The front of our underwater robot is heavy with instruments, and this float has to lift it. It fills the flooded nose and steadies the probes, down to 300 m.

Zero is the front face of the hull's cap, on the axis.
- Nose, inside: 108.4 mm across up to 19, narrowing to 105 at 33, 100.4 at 46, 95.6 at 57, 90.8 at 66 and 84 at 76. A shoulder at 76 leaves a 61 mm mouth. A 4.4 mm peg, 4 long, points aft from the shoulder, 36 below the axis.
- Probe head: 76 across, 18 long with its screws.
- Probes: 14 mm, one central and five on a 38 mm circle at 60° steps, with 16 mm collars up to 28.5.
- Sixth place, 9.5 to port and 16.5 below the axis: a 12 mm neck that drops 31 mm between 29 and 59, then a 12 mm transducer to 91. The nose's chin is open for both from 22 on.
- Ballast and an anode: on the cap below the axis, up to 11.

No air may collect round the collars. Make 40 a year.

Lift comes from volume, so I fill nearly all the room that the instruments leave: about 0.37 litre. In closed-cell PVC of 300 kg/m³ that lifts 0.37 x (1.025 - 0.30) = 0.27 kg at sea. This grade is good for 450 m, and epoxy paint seals the cut cells.

The piece is mostly round, so it is turned from a billet: 107.8 mm at the back, 83.4 at the front and 75.5 long. The stepped room inside is 78 mm across round the head and 59 round the collars.

Milling does the rest. Six 15 mm bores with a lead-in steady the probes with 0.5 mm round each. The lower half of the first 18.5 mm is cut away for ballast and anode. A 16 mm slot, open at the bottom, clears neck and transducer by 2 mm a side.

A 5 mm vent at the crown of the collars' room lets air out forward. A blind hole on the nose's peg keeps the bores in line.

CAD program (CadQuery, mm):

```python
"""Nose foam. z = 0 is its back face, 0.5 ahead of the cap's face; z points forward, x to port, y up."""

import math
import cadquery as cq

HULL_R = 60
NOSE_FOAM = [(0, 53.9), (18.5, 53.9), (32.5, 52.2), (45.5, 49.9), (56.5, 47.5), (65.5, 45.1), (75.5, 41.7)]
NOSE_FOAM_ROOM = [(0, 39), (18.5, 39), (18.5, 29.5), (32.5, 29.5)]  # round the probe head and the probes' collars; the vent lets air out of the collars' part
NOSE_FOAM_L, COLLAR_L, GUIDE_START = NOSE_FOAM[-1][0], NOSE_FOAM_ROOM[1][0], NOSE_FOAM_ROOM[-1][0]
GUIDE_D, GUIDE_LEAD_IN = 15, 1  # its six bores steady the probes
NECK_ROOM_W, NECK_ROOM_L = 16, 53  # slot for the transducer's neck, and how far along the float it goes
NOSE_VENT, NOSE_VENT_D = (0, 26.5), 5
NOSE_PEG, NOSE_PEG_D, NOSE_PEG_L = (0, -36), 4.6, 5  # clocks the float
PROBE_CIRCLE_R = 19
NECK_DROP = 31


def polar(r, angle):
    return r * math.cos(math.radians(angle)), r * math.sin(math.radians(angle))


def about_z(profile):
    """Half section of a round piece from (along, radius) points."""
    return cq.Workplane("XZ").polyline([(r, z) for z, r in profile]).close()


PROBE_PORTS = [polar(PROBE_CIRCLE_R, 60 * k) for k in range(6)]
GUIDES = [(0, 0), *PROBE_PORTS[:5]]
NECK_PORT = PROBE_PORTS[5]
CHIN = (NECK_PORT[0], NECK_PORT[1] - NECK_DROP)

foam = about_z([*NOSE_FOAM, (NOSE_FOAM_L, 0), (GUIDE_START, 0), *NOSE_FOAM_ROOM[::-1]]).revolve(
    360, (0, 0, 0), (0, 1, 0)
)
foam = foam.cut(
    cq.Workplane("XY").box(2 * HULL_R, HULL_R, COLLAR_L, centered=(True, False, False)).translate((0, -HULL_R, 0))
)  # room for weights and anode

# seen from the back, y points down
guide_plane = cq.Plane(origin=(0, 0, GUIDE_START), xDir=(1, 0, 0), normal=(0, 0, -1))
foam = (
    foam.copyWorkplane(cq.Workplane(guide_plane))
    .pushPoints([(x, -y) for x, y in GUIDES])
    .cskHole(GUIDE_D, GUIDE_D + 2 * GUIDE_LEAD_IN, 90)
)

for top, length in ((NECK_PORT, NECK_ROOM_L), (CHIN, NOSE_FOAM_L)):
    foam = foam.cut(
        cq.Workplane("XY")
        .center(top[0], -HULL_R)
        .slot2D(2 * (top[1] + HULL_R) + NECK_ROOM_W, NECK_ROOM_W, 90)
        .extrude(length)
    )

foam = (
    foam.copyWorkplane(cq.Workplane("XY", origin=(0, 0, NOSE_FOAM_L)))
    .pushPoints([NOSE_VENT])
    .hole(NOSE_VENT_D)
    .pushPoints([NOSE_PEG])
    .hole(NOSE_PEG_D, NOSE_PEG_L)
)
peg_tip = cq.Solid.makeCone(
    NOSE_PEG_D / 2,
    0,
    0.3 * NOSE_PEG_D,
    cq.Vector(*NOSE_PEG, NOSE_FOAM_L - NOSE_PEG_L),
    cq.Vector(0, 0, -1),
)
foam = foam.cut(cq.Workplane(obj=peg_tip))

result = foam
```
